A brushless motor of 19,200 rpm and 32 mN m at stall drives a gearbox through this pinion. Counting from the motor's mounting face, its 1.5 mm shaft ends at 3.4 and has a flat, 0.55 mm from the axis, from 1.4 upward; the driven wheel (module 0.3, 49 teeth, shifted in 0.4, 20 degrees) lies at 2.4 to 3.4 on an axis 8.85 mm away. The motor goes in with the pinion already on it, through a 4.2 mm hole, and 1,500 are wanted a year for greased running.

The 8.85 mm centre distance at module 0.3 leaves 10 teeth for the pinion. Shifted out by 0.4 module, they are nearly free of undercut. The tips are 3.84 across, so the pinion passes the 4.2 mm hole with 0.18 all round.

It is turned, broached, hobbed and case-hardened from 16MnCr5, like the wheel that it meets. The tooth force is small, 0.032 / 0.0015 = 21 N, but this is the fastest mesh.

The wheel needs only 1 mm of tooth. I make the pinion 2 long so that it covers the whole flat. The D-shaped bore is 1.53 across and has 0.03 mm of play for retaining compound; the flat drives, the compound only holds. That leaves 0.48 mm of metal under the tooth roots. A cone 0.4 deep at the motor end guides the pinion onto the shaft; at its mouth 0.3 mm is left. The flat drives at its full width over the other 1.6 mm.

CAD program (FreeCAD, mm):

```python
"""Motor pinion. Z runs along the motor's shaft, away from the motor, whose mounting face is at Z = 3.9."""

import math
import FreeCAD as App
import Part
from FreeCAD import Vector

PRESSURE_ANGLE = 20
ROOT_FILLET = 0.25  # modules
SHIFT = 0.4
MODULE, TEETH, BACKLASH, ADDENDUM = 0.3, 10, 0.01, 1
MOTOR_PINION_Z = (5.3, 7.3)
MOTOR_SHAFT_D = 1.5
MOTOR_FLAT = 0.55  # from the axis; the flat drives the pinion, retaining compound keeps it on
MOTOR_PINION_PLAY, MOTOR_PINION_PILOT, MOTOR_PINION_LEAD_IN = 0.03, 1.1, 0.4

tip_d = MODULE * (TEETH + 2 * ADDENDUM + 2 * SHIFT)
root_d = MODULE * (TEETH - 2.5 + 2 * SHIFT)


def polar(radius, degrees):
    return Vector(radius * math.cos(math.radians(degrees)), radius * math.sin(math.radians(degrees)), 0)


def flank(count):
    """(radius, half the tooth's angle) along the involute, from the root fillet to the tip."""
    pressure = math.radians(PRESSURE_ANGLE)
    pitch_r = MODULE * TEETH / 2
    base_r = pitch_r * math.cos(pressure)
    thickness = MODULE * (math.pi / 2 + 2 * SHIFT * math.tan(pressure)) - BACKLASH
    start = max(base_r, root_d / 2 + ROOT_FILLET * MODULE)
    points = []
    for k in range(count):
        radius = start + (tip_d / 2 - start) * (k / (count - 1)) ** 1.5
        angle = math.acos(min(base_r / radius, 1))
        points.append((radius, math.degrees(thickness / (2 * pitch_r) + math.tan(pressure) - pressure - math.tan(angle) + angle)))
    return points


def gear_outline():
    """Involute teeth, the first on +X."""
    side = flank(5)
    root_r, step, fillet_r = root_d / 2, 360 / TEETH, ROOT_FILLET * MODULE
    (start_r, foot), (tip_r, land) = side[0], side[-1]
    toe = math.degrees(fillet_r / root_r)
    tooth = []
    for way in (-1, 1):
        involute = Part.BSplineCurve()
        involute.interpolate([polar(radius, way * half) for radius, half in side])
        tooth.append(involute.toShape())
        tooth.append(Part.Arc(polar(start_r, way * foot), polar(root_r + 0.3 * (start_r - root_r), way * (foot + 0.4 * toe)), polar(root_r, way * (foot + toe))).toShape())
    tooth.append(Part.Arc(polar(tip_r, -land), polar(tip_r, 0), polar(tip_r, land)).toShape())
    tooth.append(Part.Arc(polar(root_r, foot + toe), polar(root_r, step / 2), polar(root_r, step - foot - toe)).toShape())
    edges = [edge.rotated(Vector(0, 0, 0), Vector(0, 0, 1), k * step) for k in range(TEETH) for edge in tooth]
    return Part.Face(Part.Wire(Part.sortEdges(edges)[0]))


def motor_pinion_bore(z0, height):
    bore = Part.makeCylinder((MOTOR_SHAFT_D + MOTOR_PINION_PLAY) / 2, height, Vector(0, 0, z0))
    flat = Part.makeBox(MOTOR_SHAFT_D, MOTOR_SHAFT_D, height, Vector(MOTOR_FLAT + MOTOR_PINION_PLAY / 2, -MOTOR_SHAFT_D / 2, z0))
    return bore.cut(flat)


z0 = MOTOR_PINION_Z[0]
height = MOTOR_PINION_Z[1] - z0

pinion = gear_outline().translated(Vector(0, 0, z0)).extrude(Vector(0, 0, height))
pinion = pinion.cut(motor_pinion_bore(z0, height))
lead_in = Part.makeCone(MOTOR_PINION_PILOT / 2 + MOTOR_PINION_LEAD_IN, MOTOR_PINION_PILOT / 2, MOTOR_PINION_LEAD_IN, Vector(0, 0, z0))
pinion = pinion.cut(lead_in)

result = pinion
Part.show(result)
```
